- Carries one end of a guide roller's bolt on a carriage that climbs a square tower. Two lugs hold each roller.
- Datum: the flat face of the carriage's end ring. The bolt's axis is parallel to this face, 48.5 mm from it.
- The bolt is a fitted M12 with a 13 mm shank. The roller's axle is clamped between the two lugs, 50 mm apart.
- Each roller takes up to 12 kN square to the bolt and parallel to the ring, and 3 kN along the bolt. The two lugs share both.
- The bolt's head and nut, about 21 across corners, sit on the outer faces.
- Outdoors, wet. 640 a year.

Both loads bend the lug about its foot, so the foot sets the size. I cut it from 9.53 mm S355 by laser and weld it to the ring.

The foot is 52 mm wide. The lug's half of the 12 kN gives 6,000 × 48.5 / 4,295 mm³ = 68 MPa across the width. Its half of the load along the bolt bends it the thin way: 1,500 × 48.5 / 787 mm³ = 92 MPa. At the worst corner they add up to 160 MPa, under half of yield.

Toward the bolt the sides run in as tangents to a 20 mm radius. That leaves 13.5 mm round the reamed hole and a full seat for head and nut. The 13 mm hole is reamed in line with its twin after welding, since a fitted bolt would not pass two holes that welding had pulled apart. A hole lasered at 13 mm would leave the reamer nothing to cut. So the laser cuts it at 11 mm, as the program draws it, which leaves 1 mm a side, and after welding both lugs are drilled out and reamed to 13 in one pass.

CAD program (build123d, mm):

```python
"""Roller lug."""

import functools
import math
from build123d import *

T10 = 9.53
CLEAR = {3: 3.4, 4: 4.5, 5: 5.5, 6: 6.6, 8: 9, 10: 11, 12: 13.5, 16: 17.5, 20: 22}
V_REACH = 50
ECCENTRIC = 1.5
FITTED_HOLE = 13
REAM_STOCK = 2  # the laser leaves this in the hole's diameter; after welding both lugs are drilled out and reamed together


def lobe(points, centre, radius):
    """A polygon, counter-clockwise, that is closed by two tangents and an arc about centre."""
    c = Vector(*centre)

    def tangent(point, way):
        ray = Vector(*point) - c
        return math.atan2(ray.Y, ray.X) + way * math.acos(radius / ray.length)

    start, end = tangent(points[-1], 1), tangent(points[0], -1)
    rim = [c + Vector(math.cos(a), math.sin(a)) * radius for a in (start, start + (end - start) % math.tau / 2, end)]
    run = [rim[2], *(Vector(*p) for p in points), rim[0]]
    add(Face(Wire([*(Edge.make_line(a, b) for a, b in zip(run, run[1:])), Edge.make_three_point_arc(*rim)])))


def holes(d, points):
    with Locations(*points):
        Circle(d / 2, mode=Mode.SUBTRACT)


def lug(reach, base, radius, hole, t, fixture=()):
    """A lug about its pin, which lies along Z; its foot is reach away toward -Y."""
    with BuildPart() as piece:
        with BuildSketch():
            lobe([(base[0], -reach), (base[1], -reach)], (0, 0), radius)
            holes(hole, [(0, 0)])
            for point in fixture:
                holes(CLEAR[6], [point])
        extrude(amount=t / 2, both=True)
    return piece.part


@functools.cache
def make_roller_lug():
    return lug(V_REACH - ECCENTRIC, (-26, 26), 20, FITTED_HOLE - REAM_STOCK, T10)


result = make_roller_lug()
```
